Design the piece that holds a belt motor in a robot's shoulder and lets a fitter set the belt's tension by sliding the motor 1.5 mm either way. From the motor's axis, with y along the belt, the casting offers a flat recess of 88 × 64.6 mm (x by y), a 64 mm square opening through which the motor's body hangs, and M4 threads at (±37, ±20). The motor weighs 1.35 kg and has a 60 mm square flange, a 50 mm pilot 2.5 mm high, and four clearance holes for M4 on a 70 mm circle, at 45° to the axes; its screws come from the motor's side. The belt pulls with up to 180 N, 21 mm above the recess's floor. Yearly number: 2,400.

The job is a flat adapter with slots, so it is one laser-cut plate of 86 × 60 mm with 9 mm corners. The long side bridges the motor's opening and rests on 11 mm of casting at each end. The short side lies along the belt: at full travel it still clears the recess by 0.8 mm.

Four slots, 4.5 mm wide with 3 mm between end centres, run along the belt and give the ±1.5 mm. To hold 180 N by friction, each M4 needs only 180 / (4 × 0.15) = 300 N of clamp.

The motor's screws come from behind, so the plate itself carries their threads. That decides the material: in 4 mm of steel an M4 has a full diameter of thread, where aluminium would want a thicker plate. The thickness also covers the motor's 2.5 mm pilot, which sits in a 50.3 mm hole. S235 is cheap, and zinc keeps it from rusting.

CAD program (build123d, mm):

```python
"""Motor plate 60. The servo is screwed to it; its slots lie along the belt and set the tension."""

import math
from collections import namedtuple
from dataclasses import dataclass
from build123d import *

SHOULDER_HEIGHT = 332
FORK_GAP = 1.5  # between a cheek's milled inner face and the link's milled hub
SHOULDER_SLOT = 44
SHOULDER_RIM = 64
Gear = namedtuple("Gear", "size flange_d flange_t body_d length pcd bolts m hub_d hub_pcd hub_bolts hub_m hub_wall bore wave_z cup_z cap_t key_l grams")
SIZE_20 = Gear(20, 93, 8, 72, 38, 82, 12, 4, 50, 32, 8, 5, 7, 14, (7, 14, 21), 26, 3, 8, 980)
Frame = namedtuple("Frame", "side corner_d pilot_d pcd m flange_t socket_y plate_t slot_x slot_y plug")
FRAME_60 = Frame(60, 78, 50, 70, 4, 6, 19, 4, 37, 20, "Micro-Fit 2x2")
FRAME_40 = Frame(40, 52, 30, 46, 3, 5, 13.5, 3, 27, 9, "Nano-Fit 2x2")
Servo = namedtuple("Servo", "name frame watts length shaft_d shaft_l bore brake grams")  # brake: N m
SERVO = {
    "J1": Servo("J1 servo", FRAME_60, 200, 78, 19, 31, 15, 0, 950),
    "J2": Servo("J2 servo", FRAME_60, 200, 104, 11, 27, 0, 0.7, 1350),
    "J3": Servo("J3 servo", FRAME_40, 100, 106, 8, 25, 0, 0.4, 680),
    "J4": Servo("J4 servo", FRAME_40, 50, 70, 15, 22, 12, 0, 380),
    "J5": Servo("J5 servo", FRAME_40, 50, 70, 8, 24, 0, 0, 400),
    "J6": Servo("J6 servo", FRAME_40, 50, 70, 8, 24, 0, 0, 400),
}
Bearing = namedtuple("Bearing", "code bore outside width")
B698 = Bearing(698, 8, 19, 6)
B6807 = Bearing(6807, 35, 47, 7)
BELT_PITCH = 3
TENSION = 1.5  # travel of the motor plates each way
PLATE_60, PLATE_60_R, PLATE_40_D = (86, 60), 9, 68
CLEARANCE = {3: 3.4, 4: 4.5, 5: 5.5}
FLIP = Rot(180, 0, 0)


def left(x, y, z, toward=0):
    """A place that faces the robot's left, with its x axis at that angle above forward."""
    return Plane((x, y, z), (math.cos(math.radians(toward)), 0, math.sin(math.radians(toward))), (0, 1, 0)).location


def ring_of(at, pcd, count, start=0):
    return [at * Rot(0, 0, start + 360 * k / count) * Pos(pcd / 2, 0) for k in range(count)]


@dataclass(frozen=True)
class Fork:
    """A belt-driven joint between two cheeks, in the frame of the link that carries them."""
    name: str
    gear: Gear
    centre: tuple
    toward: float  # direction of the motor
    turn: float  # of the motor about its own axis
    slot: float  # inner face of a cheek
    seat: float  # under the reducer's flange and the stub's
    motor_seat: float
    rim: float
    teeth: tuple  # motor, reducer
    belt: int
    belt_w: int
    input_bearing: Bearing
    idle_bearing: Bearing
    gauge_r: float
    cover: str

    @property
    def frame(self):
        return SERVO[self.name].frame

    @property
    def span(self):
        return (self.belt - BELT_PITCH * sum(self.teeth) / 2) / 2

    @property
    def hub(self):
        return self.slot - FORK_GAP

    @property
    def output(self):
        return self.seat + self.gear.flange_t - self.gear.length

    def axis(self, y):
        return left(self.centre[0], y, self.centre[1], self.toward)

    def motor(self, y):
        return self.axis(y) * Pos(self.span, 0) * Rot(0, 0, self.turn)

    def plate_bolts(self, y):
        return [self.motor(y) * Pos(i * self.frame.slot_x, k * self.frame.slot_y) for i in (1, -1) for k in (1, -1)]

    def tie_foot(self, y):
        """Beside the motor in the right cheek; x points to where the harness comes through."""
        return self.motor(-y) * Pos(self.frame.slot_x, self.frame.slot_y) * Rot(0, 0, -90)

    def stub_bolts(self, y):
        return ring_of(self.axis(-y) * FLIP, stub_pcd(self.idle_bearing), 4)

    def gauge(self, y, centre=None):
        """The hole for the gauge pin, opposite the motor on the right side."""
        x, z = centre or self.centre
        return left(x, -y, z, self.toward) * Pos(-self.gauge_r, 0) * FLIP


def stub_pcd(bearing):
    return bearing.outside + 10


J2 = Fork("J2", SIZE_20, (0, SHOULDER_HEIGHT), -90, -90, SHOULDER_SLOT, 51, 51, SHOULDER_RIM, (25, 25), 315, 9, B698, B6807, 0, "shoulder")
fork = J2

frame = fork.frame
with BuildPart() as plate:
    with BuildSketch():
        RectangleRounded(*PLATE_60, PLATE_60_R) if frame is FRAME_60 else Circle(PLATE_40_D / 2)
        Circle(frame.pilot_d / 2 + 0.15, mode=Mode.SUBTRACT)
        with GridLocations(2 * frame.slot_x, 2 * frame.slot_y, 2, 2):
            SlotCenterToCenter(2 * TENSION, CLEARANCE[frame.m], rotation=-fork.turn, mode=Mode.SUBTRACT)
    extrude(amount=frame.plate_t)
    with PolarLocations(frame.pcd / 2, 4, 45):
        Hole(frame.m / 2)

result = plate.part
```
